Needed: the front half of a tilting camera housing for a toy drone, 100,000 a year. Datum: the tilt axis is x, the lens looks along z, y is up, mm.

- Camera module: body 7.5 square, from z −1 to 1.8; lens barrel 7 across, up to z 7.2. The picture's horizon and the module's depth depend on this part.
- Cover glass: 10 across, 0.8 thick, with its back at z 7.4.
- Trim ring: bore 10.12, back face at z 5.55; cemented on.
- Rear half: meets at z 0, with two pins up to 1.1 across and 1.6 long at (±5.1, 3.1).
- Supports: seats for 3 mm pivot pins, with cheeks 14.4 apart and room for pins out to x ±9. A 3 × 1 rubber ring on each pin bears on the housing's side.
- The housing turns 45° with a wall 5.7 from the axis.

Splitting the housing on the tilt axis gives each half a half-round pivot pin, so neither half needs a slide in its mould. ABS cements well, which suits the trim ring and the joint.

The drum has a 5.5 mm radius, which leaves about 0.2 mm to the wall behind. It is 12.9 mm wide, so each rubber ring has about 0.75 mm and is squeezed. A flat land round each pin gives the ring its seat.

A square pocket of 7.55 mm takes the module with 0.05 mm of play and keeps the horizon level. Its floor at z 1.8 sets the depth. A 45° lead-in helps the module in.

The barrel ends at z 7.4, where its rim carries the glass. It tapers from about 10.05 to 9.9 mm, so the trim ring slides on with room for cement. Two 1.15 mm holes, 2 mm deep, take the rear half's pins.

CAD program (CadQuery, mm):

```python
"""Camera front."""

import math
import cadquery as cq

FINE_DRAFT = 0.8  # ribs, bosses and bores
LEAD_IN = 0.3
PIVOT_D = 3
PIVOT_END = 8.8
CAMERA_R = 5.5
CAMERA_HALF = 6.45
BARREL_D = 10
BARREL_OUT = 7.4
LENS_D = 7
SENSOR_W, SENSOR_Z, CAMERA_DOWELS, CAMERA_DOWEL = 7.5, (-1, 1.8), (5.1, 3.1), 1.1  # the module's square body; the halves' dowels


def rise(angle):
    return math.tan(math.radians(angle))


def post(d, root, tip):
    """A drafted boss or bore, d across at its tip and wider toward its root."""
    height = tip - root
    return (
        cq.Workplane("XY", origin=(0, 0, root))
        .circle(d / 2 + height * rise(FINE_DRAFT))
        .extrude(height, taper=FINE_DRAFT)
    )


def camera_half():
    """Half of the camera's drum with half of each pivot pin; the lens looks along z."""
    side = [
        (PIVOT_END, 0),
        (PIVOT_END, PIVOT_D / 2 - 0.3),
        (PIVOT_END - 0.3, PIVOT_D / 2),
        (CAMERA_HALF, PIVOT_D / 2),
        (CAMERA_HALF, PIVOT_D / 2 + 1),
        (CAMERA_HALF - 0.2, CAMERA_R),
    ]
    profile = side + [(-x, y) for x, y in reversed(side)]
    return cq.Workplane("XY").polyline(profile).close().revolve(180, (0, 0, 0), (1, 0, 0))


def make_camera_front():
    """A square pocket sets the module's horizon, and the pocket's floor its depth."""
    pocket = SENSOR_W + 0.05
    lead_in = cq.Workplane("XY").rect(pocket + 2 * LEAD_IN, pocket + 2 * LEAD_IN).extrude(LEAD_IN, taper=45)
    dowels = (
        cq.Workplane("XY")
        .pushPoints([(s * CAMERA_DOWELS[0], CAMERA_DOWELS[1]) for s in (1, -1)])
        .circle((CAMERA_DOWEL + 0.05) / 2)
        .extrude(2)
    )
    return (
        camera_half()
        .union(post(BARREL_D - 0.1, 1.9, BARREL_OUT))
        .cut(cq.Workplane("XY").rect(pocket, pocket).extrude(SENSOR_Z[1]))
        .cut(lead_in)
        .cut(post(LENS_D + 0.12, 0, BARREL_OUT))
        .cut(dowels)
    )


result = make_camera_front()
```
